This part closes the spring end of a door closer and carries the screw that sets its power. Depths are from the housing's end face, with which the part is flush.

Housing: Ø35 counterbore to 4.5 mm, then M33 × 1.5 to 15.5 mm. A 32.5 × 1.5 O-ring seals the part in the counterbore.

Screw, on the same axis: Ø10 stem from 0 to 10.5 mm, then a Ø16 collar 3 mm thick. It goes in from the inside and is turned from outside with a key. A 0.8 mm wire ring, 1.2 mm from the stem's tip, stops it from slipping inward. A 10 × 1.5 O-ring, 13.0 mm across, seals the stem.

The springs push the collar outward with up to 2,450 N, and the oil behind it reaches 50 bar. We build 100,000 closers a year, one part in each.

The plug must hold a turning stem, its seal and the springs' thrust in 13 mm of length. It is turned and bored from 6061-T6 bar, with an M33 thread and an O-ring groove in its head.

The stem runs in a 10.1 mm hole. Its seal lies in a 12.5 mm room, which squeezes the cord from 1.5 to 1.25 mm, or 17 %. A square mouth would catch the 13.0 mm ring, so a 20 degree cone 1 mm long opens it to 13.2 mm.

The collar bears on the ring of metal left round that cone, in a recess 2.5 mm deep. Springs and oil give (2,450 + 390 N) / 64 mm² = 44 MPa, low for this alloy.

A 15 mm countersink outside makes room for the wire ring. Two blind 4 mm holes take a pin spanner.

The part in CadQuery (millimetres):

```python
"""Adjuster plug."""

from math import radians, tan
import cadquery as cq

CORD = 1.5
GROOVE_W = 2
GROOVE_H = 1.2
GLAND_LEAD, GLAND_ANGLE = 1, 20  # a cone leads the stem's seal into its room (ISO 3601-2); its edges are drawn sharp, and are rounded when made
PLUG_SEAT, PLUG_THREAD, PLUG_PITCH = 35, 33, 1.5
PLUG_L = 13
PLUG_HEAD = 4.5
PLUG_LIP = 1.2
PLUG_RELIEF = 2.5
PLUG_KEY_R, PLUG_KEY_D, PLUG_KEY_DEPTH = 11.5, 4, 4  # for a pin spanner
HEAD_PLAY = 0.1
EDGE = 0.3
COLLAR_D = 16
COLLAR_SUNK = 2.5
STEM_D = 10
SNAP_SINK = 15
POINT = 1 / tan(radians(59))  # length of a drill's point per mm of radius


def turned(contour):
    """A solid of revolution about z, from (diameter, z) corners."""
    points = [(0, contour[0][1]), *[(d / 2, z) for d, z in contour if d], (0, contour[-1][1])]
    return cq.Workplane("XZ").polyline(points).close().revolve(360, (0, 0), (0, 1))


def tube(inner, outer, start, end):
    return cq.Workplane("XY", origin=(0, 0, start)).circle(outer / 2).circle(inner / 2).extrude(end - start)


def head_contour(seat, head, play=HEAD_PLAY):
    d = seat - play
    return [(d - 2 * EDGE, 0), (d, EDGE), (d, head - EDGE), (d - 2 * EDGE, head)]


STEM_L = PLUG_L - COLLAR_SUNK
PLUG_CONTOUR = head_contour(PLUG_SEAT, PLUG_HEAD) + [
    (PLUG_THREAD, PLUG_HEAD), (PLUG_THREAD, PLUG_L - 1), (PLUG_THREAD - 2, PLUG_L)]
PLUG_GROOVES = [(PLUG_SEAT - 2 * GROOVE_H, PLUG_LIP, GROOVE_W), (PLUG_THREAD - 1.5 * PLUG_PITCH, PLUG_HEAD, PLUG_RELIEF)]
GLAND = 2 * CORD - 0.5  # an O-ring's room is so much wider than its shaft
STEM_HOLE_D = STEM_D + 0.1
GLAND_Z, GLAND_FLARE = STEM_L - GLAND_LEAD - GROOVE_W, 2 * GLAND_LEAD * tan(radians(GLAND_ANGLE))
PLUG_BORE = [(SNAP_SINK, 0), (STEM_HOLE_D, (SNAP_SINK - STEM_HOLE_D) / 2),
             (STEM_HOLE_D, GLAND_Z), (STEM_D + GLAND, GLAND_Z), (STEM_D + GLAND, GLAND_Z + GROOVE_W),
             (STEM_D + GLAND + GLAND_FLARE, STEM_L), (COLLAR_D + 0.5, STEM_L), (COLLAR_D + 0.5, PLUG_L)]


def make_end_plug():
    plug = turned(PLUG_CONTOUR)
    for d, z, width in PLUG_GROOVES:
        plug = plug.cut(tube(d, d + 10, z, z + width))
    key_hole = turned([(PLUG_KEY_D, 0), (PLUG_KEY_D, PLUG_KEY_DEPTH), (0, PLUG_KEY_DEPTH + POINT * PLUG_KEY_D / 2)])
    for x in (-PLUG_KEY_R, PLUG_KEY_R):
        plug = plug.cut(key_hole.translate((x, 0, 0)))
    return plug


result = make_end_plug().cut(turned(PLUG_BORE))
```
